A wheeled rebar bender for dusty building sites needs 800 of these doors a year, to close its cabinet above a fold-up pedal tray and hold that tray shut. From the opening's lower left corner, at the tray's top edge, the opening is 347 mm wide and 315 mm high; behind all four sides a lip lies 12 mm back from the cabinet's face, the lowest one on the tray, and the door should end flush with that face. Two bought steel lift-off hinges (axis 1.25 mm to the right and 5 mm in front, door halves 26 mm long from 74 and 249 mm up) let it swing 180°, a bought latch 298.5 mm across and 186 mm up has a 14 mm collar with M4 threads 17 mm above and 55 mm below, and a door switch 301 mm across and 286 mm up must be pressed to 1 mm behind the face.

The door has to fill a 12 mm deep rebate, lie flush and press on the lips behind it. I fold it as a shallow pan from 1 mm DC01: the four 12 mm flanges stiffen the thin sheet, and their edges land on the lips. The lower flange bears on the tray's lip, so the shut door keeps the tray up without a latch of its own. The 1 mm sheet also puts the inner face where the switch's plunger needs it.

Laser and press brake do all of this without special tools, which suits 800 a year. The pan is 342 x 309.5 mm. That leaves 2.5 mm at the sides and top, and 3 mm above the tray.

The latch needs only three holes: 14.5 mm for its collar and two of 4.5 mm for its M4 screws. The hinge halves are welded to the face at the left edge, and the door is powder coated with them on.

The model, in OpenSCAD:

```openscad
// Left door. The origin is the middle of its outer face, with x to the right, y up and z out of the cabinet;
// the opening's lower left corner lies at (-173.5, -157.75, 0).
// The places among the constants count from the cabinet's middle and from the floor.

$fn = 96;

PANEL_T = 1;
CAB_L = 790;
LINTEL_Z = 657;
LEFT_POST = 74;
MID_POST_X = 53.5;
MID_POST_W = 55;
LEFT_BAY = [-CAB_L / 2 + LEFT_POST, MID_POST_X - MID_POST_W / 2];
REBATE = 12;
GAP = 2.5;
LEFT_DOOR_Z = 345;
LEFT_DOOR_W = LEFT_BAY[1] - LEFT_BAY[0] - 2 * GAP;
LEFT_DOOR_H = LINTEL_Z - GAP - LEFT_DOOR_Z;
LEFT_X = (LEFT_BAY[0] + LEFT_BAY[1]) / 2;
LATCH_Z = 528;
LATCH_EDGE = 46;
LATCH_SCREWS = [17, -55];
LEFT_LATCH_X = LEFT_BAY[1] - GAP - LATCH_EDGE;
eps = 0.01;

function arc(c, r, from, to, n = $fn / 4) =
    [for (i = [0 : n]) let (a = from + (to - from) * i / n) c + r * [cos(a), sin(a)]];

// The section of a flange folded down at x = edge, with its outer face on y = 0. The inside radius is t.
module folded(edge, depth, t) {
    c = [edge - 2 * t, -2 * t];
    polygon(concat(
        [[edge - 3 * t, 0]],
        arc(c, 2 * t, 90, 0),
        [[edge, -depth], [edge - t, -depth]],
        arc(c, t, 0, 90),
        [[edge - 3 * t, -t]]
    ));
}

// A sheet with its outer face on z = 0 and four flanges folded down, closed at the corners but for a seam of 0.3.
module pan(length, width, depth, t) {
    translate([-length / 2 + 2 * t, -width / 2 + 2 * t, -t])
        cube([length - 4 * t, width - 4 * t, t]);
    for (f = [[0, length, width, 0], [90, width, length, t + 0.3],
              [180, length, width, 0], [270, width, length, t + 0.3]]) {
        span = f[1];
        reach = f[2];
        wing = f[3];
        rotate(f[0]) {
            rotate([90, 0, 90])
                linear_extrude(span - 4 * t, center = true)
                    folded(reach / 2, depth, t);
            translate([-span / 2 + wing, reach / 2 - t, -depth])
                cube([span - 2 * wing, t, depth - 2.5 * t]);
        }
    }
}

module latch_holes(x, y) {
    for (h = [[0, 14.5], [LATCH_SCREWS[0], 4.5], [LATCH_SCREWS[1], 4.5]])
        translate([x, y + h[0], -REBATE - eps])
            cylinder(d = h[1], h = REBATE + 2 * eps);
}

difference() {
    pan(LEFT_DOOR_W, LEFT_DOOR_H, REBATE, PANEL_T);
    latch_holes(LEFT_LATCH_X - LEFT_X, LATCH_Z - LEFT_DOOR_Z - LEFT_DOOR_H / 2);
}
```
